A seat frame's horizontal beam stands on legs that lean outward by 25°, and in hard cornering the corner between beam and leg wants to fold. A diagonal brace is to stop that, with 1.1 kN of push or pull in it: it starts on the beam's flat underside, 148 mm inboard of the point where the leg's middle line meets it, and falls outward at 32° below level to the leg's inner face. Beam and leg are 30 mm square stainless tube, left bare outdoors; 200 braces a year.

The brace only carries 1.1 kN along its length, so 20 x 20 x 2 mm square tube is ample, at about 8 MPa. Its width is chosen for the joints: on a 30 mm face it leaves 5 mm on each side for the weld. Being of 304 like its neighbours, it needs no paint.

The length follows from the triangle. The leg's inner face lies 15 mm from its middle line, so the brace is (148 × cos 25° - 15) / sin 33° = 219 mm long on its own middle line.

It meets the beam at 32° and the leg at 33°. The saw cuts are therefore 58° and 57° off square, leaning opposite ways, and the side toward the corner is the shorter one. Such slanted ends are about 37 mm long, which gives long welds on both faces. Two cuts finish the part, and turned round it fits the other side of the frame.

The model, in FreeCAD:

```python
"""Seat brace."""

import FreeCAD as App
import Part
from FreeCAD import Vector
from math import cos, radians, sin, tan

PLATE = 2
SEAT_TUBE = 30
SEAT_LEG_TOP = 543
SEAT_LEG_LEAN = 25
SEAT_BRACE, SEAT_BRACE_TOP, SEAT_BRACE_SLOPE = 20, 395, 32


def rounded_bar(wide, high, radius, x0, x1):
    """Solid bar along x with rounded long edges."""
    bar = Part.makeBox(x1 - x0, wide, high, Vector(x0, -wide / 2, -high / 2))
    return bar.makeFillet(radius, [e for e in bar.Edges if e.BoundBox.XLength > 1])


def box_tube(wide, high, wall, x0, x1):
    """Rectangular tube along x."""
    outer = rounded_bar(wide, high, wall + 1, x0, x1)
    inner = rounded_bar(wide - 2 * wall, high - 2 * wall, 1, x0, x1)
    return outer.cut(inner)


def mitre(x, angle, y):
    """A point at height y on a saw cut through x that moves along the tube as y rises."""
    return Vector(x + y * tan(radians(angle)), y, -SEAT_BRACE)


BRACE_TO_LEG = 90 - SEAT_LEG_LEAN - SEAT_BRACE_SLOPE
SEAT_BRACE_LONG = ((SEAT_LEG_TOP - SEAT_BRACE_TOP) * cos(radians(SEAT_LEG_LEAN)) - SEAT_TUBE / 2) / sin(radians(BRACE_TO_LEG))

tube = box_tube(SEAT_BRACE, SEAT_BRACE, PLATE, -SEAT_BRACE, SEAT_BRACE_LONG + SEAT_BRACE)

# Side view between the two saw cuts, larger than the tube in y and z
corners = [
    mitre(0, 90 - SEAT_BRACE_SLOPE, -SEAT_BRACE),
    mitre(SEAT_BRACE_LONG, BRACE_TO_LEG - 90, -SEAT_BRACE),
    mitre(SEAT_BRACE_LONG, BRACE_TO_LEG - 90, SEAT_BRACE),
    mitre(0, 90 - SEAT_BRACE_SLOPE, SEAT_BRACE),
]
between_cuts = Part.Face(Part.makePolygon(corners + corners[:1])).extrude(Vector(0, 0, 2 * SEAT_BRACE))

result = tube.common(between_cuts)
Part.show(result)
```
